A placing machine picks up chips by suction. We want the exchangeable tip for chips from 2.0 x 1.25 to 3.2 x 1.6 mm. Heights are from the mouth, which must be 20 mm below the holder's flat end.

- Holder: 9 mm across, with a spigot of 3.96 mm that hangs 6.5 mm below its end and has a 2 mm air bore.
- Two leaf springs on opposite sides of the holder, each 4 mm wide. Their V-bends reach 0.75 mm inside the 9 mm diameter, at 15.35 mm.
- The springs must pull the tip up against the holder, turn it with the holder, and release it to a firm pull.
- A camera below needs a plain dark background round the chip.
- Neighbouring tips stand 16 mm away.
- It lands with up to 3.6 N, thousands of times a day.
- 1,200 a year.

Repeated landings on ceramic chips wear the mouth, so I choose 420 stainless, turned and then vacuum hardened. The top face is ground afterwards, because it sets the tip's height and squareness.

The mouth is 0.8 mm in a 1.6 mm end. On a chip 1.25 mm wide that leaves about 0.2 mm of sealing land each side. The narrow bore is only 5 mm long and opens to 2 mm above, which keeps the flow easy and the drilling short. From 2 mm up, the outside widens to 4 mm for strength.

A collar 13 mm across, blackened, is the camera's background and leaves 3 mm to its neighbour. Both its corners have 0.5 mm radii against cracking in hardening.

The 9 mm body takes the spigot in a 4 mm hole, 7 mm deep. Two 90° notches, 0.8 mm deep, are centred at 15 mm. The springs press 0.35 mm higher, on the upper flank, so they draw the tip home. The straight notches also turn it, and their slope lets it go when pulled.

The model, in build123d:

```python
"""Nozzle."""

from build123d import *

ROD_BORE = 2
NOZZLE_L = 20
HOLDER_D = 9
SPIGOT = (4, 7)
COLLAR_ROOT = 0.5
NOTCH_Z = 15
NOTCH_DEPTH = 0.8
ADD, CUT = Mode.ADD, Mode.SUBTRACT
FACING = {"+X": Rot(0, 90, 0), "-X": Rot(0, -90, 0), "+Y": Rot(-90, 0, 0), "-Y": Rot(90, 0, 0), "+Z": Rot(0, 0, 0), "-Z": Rot(180, 0, 0)}


def pair(span, middle=0):
    return (middle - span / 2, middle + span / 2)


def spots(face, level, us=(0,), vs=(0,)):
    """A grid of places on a face, each with its z pointing out of it; us and vs are the other two coordinates, in the order x, y, z."""
    k = "XYZ".index(face[1])
    return [Pos(*[u, v][:k], level, *[u, v][k:]) * FACING[face] for u in us for v in vs]


def outline(*corners):
    """A closed section through corners (u, v), or (u, v, radius) where they are rounded."""
    with BuildSketch() as section:
        Polygon(*[c[:2] for c in corners], align=None)
        for u, v, radius in (c for c in corners if len(c) == 3):
            fillet(section.vertices().sort_by_distance((u, v, 0))[0], radius)
    return section.sketch


def prism(section, axis, span, mode=ADD):
    """Extrudes a section along an axis over a span."""
    low, high = sorted(span)
    plane = {"X": Plane.YZ.offset(low), "Y": Plane.XZ.offset(-high), "Z": Plane.XY.offset(low)}[axis]
    extrude(plane * section, amount=high - low, dir=plane.z_dir, mode=mode)


def turned(*corners, mode=ADD):
    """Revolves a half section of (diameter, z) about the z axis."""
    revolve(Plane.XZ * outline(*[(d / 2, *rest) for d, *rest in corners]), Axis.Z, mode=mode)


def bores(places, d, depth):
    with Locations(*places):
        Cylinder(d / 2, depth, align=(Align.CENTER, Align.CENTER, Align.MAX), mode=CUT)


def nozzle(mouth, mouth_l, *tip):
    with BuildPart() as p:
        turned((0, 0), *tip, (tip[-1][0], 10, COLLAR_ROOT), (13, 10), (13, 11.5), (HOLDER_D, 11.5, COLLAR_ROOT), (HOLDER_D, NOZZLE_L - 1), (HOLDER_D - 2, NOZZLE_L), (0, NOZZLE_L))
        for side in (-1, 1):
            root = HOLDER_D / 2 - NOTCH_DEPTH
            prism(outline((side * root, NOTCH_Z), (side * (root + 2), NOTCH_Z - 2), (side * (root + 2), NOTCH_Z + 2)), "X", pair(HOLDER_D), CUT)
        bores(spots("+Z", NOZZLE_L), *SPIGOT)
        bores(spots("+Z", NOZZLE_L), ROD_BORE, NOZZLE_L - mouth_l)
        bores(spots("-Z", 0), mouth, mouth_l)
    return p.part


result = nozzle(0.8, 5, (1.6, 0), (1.6, 2), (4, 6))
```
